Needed: 5,000 coil formers a year for a 24 V magnetic gripper that is later filled with resin. Heights are from the steel shoulder on which the former rests, positive toward the working face.

- Centre pole: 18 mm, with a 0.4 mm fillet at the shoulder.
- Pot: bore 30.5 mm; the former must centre in it and let resin past. Resin surface at 10.4.
- Coil: 22 layers of 36 turns, 0.19 mm over the enamel, plus 0.15 mm of tape. Both ends leave at the rear, laid in without threading.
- Two square pins, 0.8 x 6 mm, 3.4 mm apart, 12.2 mm off axis, tips at -7, with 3 mm free for soldering.
- The shoulder has a slot 7.9 mm wide from 9.9 mm off axis outward. Below it, from -3, is an oblong passage 7.9 x 4.5 mm round the pins.
- Coil reaches about 61 °C; insulation test 600 V.

Soldering heat on the pins and thin walls call for PBT-GF30, and the volume pays for a small mould. Two halves form the winding space; slides close the rear and front.

The barrel is 20 mm outside and leaves a wall of 0.8 to 0.9 mm round the pole. The layers stack to 22 x 0.19 = 4.18 mm, so 29.2 mm flanges cover coil and tape. They leave resin a 0.65 mm way past, while four tabs on each flange centre the part with 0.1 mm play a side. At 9.5 mm long, it lies 0.9 mm under the resin surface.

A post 4 mm long reaches through the shoulder's slot and 1 mm into the passage. Each pin goes 3 mm into a 1 mm hole, where its corners, about 1.1 mm across, bite. Slots open to the outside take the wire ends through the flange and down the post, and a groove in the flange leads the start to the barrel, clear of the layers. The bore has 0.5° draft and a lead-in that clears the fillet.

The model, in build123d:

```python
"""Bobbin."""

import functools
import math
from build123d import *

BORE_D = 30.5
PASSAGE_R = 12.2  # from the axis to the lead passage
SPLICE_PITCH = 3.4  # between the two terminals in the passage
BOBBIN_L = 9.5
BOBBIN_BORE = 18.2  # at the front
BOBBIN_LEAD_IN = 0.4
BARREL_D = 20
FLANGE_D = 29.2  # leaves the resin a way past
REAR_FLANGE_T = 1.2  # at the rim
FRONT_FLANGE_T = 0.8  # at the rim
FLANGE_TAPER = 0.15  # thicker at the barrel, for draft
BARREL_FILLET = 0.3
DRAFT = 0.5
TABS = 4  # clear of the parting line and the gate
TAB_R = 3
TAB_PLAY = 0.1  # a side, to the pot's bore
POST_L = 4
POST_W = 4
POST_LEAD_IN = 0.3
PIN_HOLE_D = 1
PIN_HOLE_DEPTH = 3
WIRE_SLOT_X = 13.5  # floor of the two slots that lead the coil's ends through the flange and down the post, open outward
GROOVE_W = 1.2  # of the slots and of the start's groove to the barrel
GROOVE_DEPTH = 0.4
PIN_W = 0.8
START, FINISH = SIDES = (1, -1)  # the side of y = 0 on which each end of the coil leaves
PIN_PLACES = [(PASSAGE_R, side * SPLICE_PITCH / 2) for side in SIDES]
ON_BASE = (Align.CENTER, Align.CENTER, Align.MIN)


def post_outline(width):
    """An oblong round both pins: the outline of the lead post."""
    with BuildSketch() as outline:
        with Locations((PASSAGE_R, 0)):
            SlotCenterToCenter(SPLICE_PITCH, width, rotation=90)
    return outline.sketch


def window(d):
    """Where the winding space begins and ends along the bobbin, at diameter d."""
    taper = FLANGE_TAPER * (FLANGE_D - d) / (FLANGE_D - BARREL_D)
    return REAR_FLANGE_T + taper, BOBBIN_L - FRONT_FLANGE_T - taper


def window_section(inner_d, outer_d):
    """The winding space between two diameters, as a half section."""
    with BuildSketch(Plane.XZ) as section:
        (a, b), (c, d) = window(inner_d), window(outer_d)
        Polygon((inner_d / 2, a), (outer_d / 2, c), (outer_d / 2, d), (inner_d / 2, b), align=None)
        if inner_d == BARREL_D:
            fillet(section.vertices().group_by(Axis.X)[0], BARREL_FILLET)
    return section.sketch


def bobbin_bore():
    """Half section of the bobbin's bore: drafted, with a lead-in that clears the pole's fillet."""
    front = BOBBIN_BORE / 2
    rear = front + BOBBIN_L * math.tan(math.radians(DRAFT))
    with BuildSketch(Plane.XZ) as section:
        Polygon((0, 0), (rear + BOBBIN_LEAD_IN, 0), (rear, BOBBIN_LEAD_IN), (front, BOBBIN_L), (0, BOBBIN_L), align=None)
    return section.sketch


def tab_outline():
    """A flange with the tabs that centre the bobbin in the pot."""
    with BuildSketch() as outline:
        Circle(FLANGE_D / 2)
        with PolarLocations(BORE_D / 2 - TAB_PLAY - TAB_R, TABS, start_angle=180 / TABS):
            Circle(TAB_R)
    return outline.sketch


@functools.cache
def make_bobbin():
    with BuildPart() as bobbin:
        Cylinder(FLANGE_D / 2, BOBBIN_L, align=ON_BASE)
        revolve(window_section(BARREL_D, FLANGE_D), Axis.Z, mode=Mode.SUBTRACT)
        extrude(tab_outline(), REAR_FLANGE_T)
        extrude(tab_outline().moved(Pos(Z=BOBBIN_L)), -FRONT_FLANGE_T)
        revolve(bobbin_bore(), Axis.Z, mode=Mode.SUBTRACT)
        # Lead post, with a blind hole for each terminal pin
        extrude(post_outline(POST_W), -POST_L, taper=DRAFT)
        chamfer(bobbin.faces().sort_by(Axis.Z)[0].edges(), POST_LEAD_IN)
        with Locations(Plane.XY.offset(-POST_L).reverse()):
            with Locations(PIN_PLACES):
                Hole(PIN_HOLE_D / 2, PIN_HOLE_DEPTH)
        # Open slots: the winder lays each coil end in from outside, through the flange and down the post
        with BuildSketch() as slots:
            with Locations([(WIRE_SLOT_X, y) for _, y in PIN_PLACES]):
                Rectangle(POST_W, GROOVE_W, align=(Align.MIN, Align.CENTER))
        extrude(slots.sketch, BOBBIN_L / 2, mode=Mode.SUBTRACT)
        extrude(slots.sketch, -POST_L, taper=-DRAFT, mode=Mode.SUBTRACT)
        # Grooves across the post's end, which take the coil's ends to the pins
        with BuildSketch(Plane.XY.offset(-POST_L)):
            with Locations(PIN_PLACES):
                Rectangle(POST_W, PIN_W, align=(Align.MIN, Align.CENTER))
        extrude(amount=GROOVE_DEPTH, mode=Mode.SUBTRACT)
        # Groove that takes the start to the barrel, clear of the layers
        with BuildSketch(Plane.XY.offset(REAR_FLANGE_T - GROOVE_DEPTH)):
            with Locations((0, START * SPLICE_PITCH / 2)):
                Rectangle(BORE_D / 2, GROOVE_W, align=(Align.MIN, Align.CENTER))
            Circle(BARREL_D / 2, mode=Mode.SUBTRACT)
        extrude(amount=BOBBIN_L / 2, mode=Mode.SUBTRACT)
    return bobbin.part


result = make_bobbin()
```
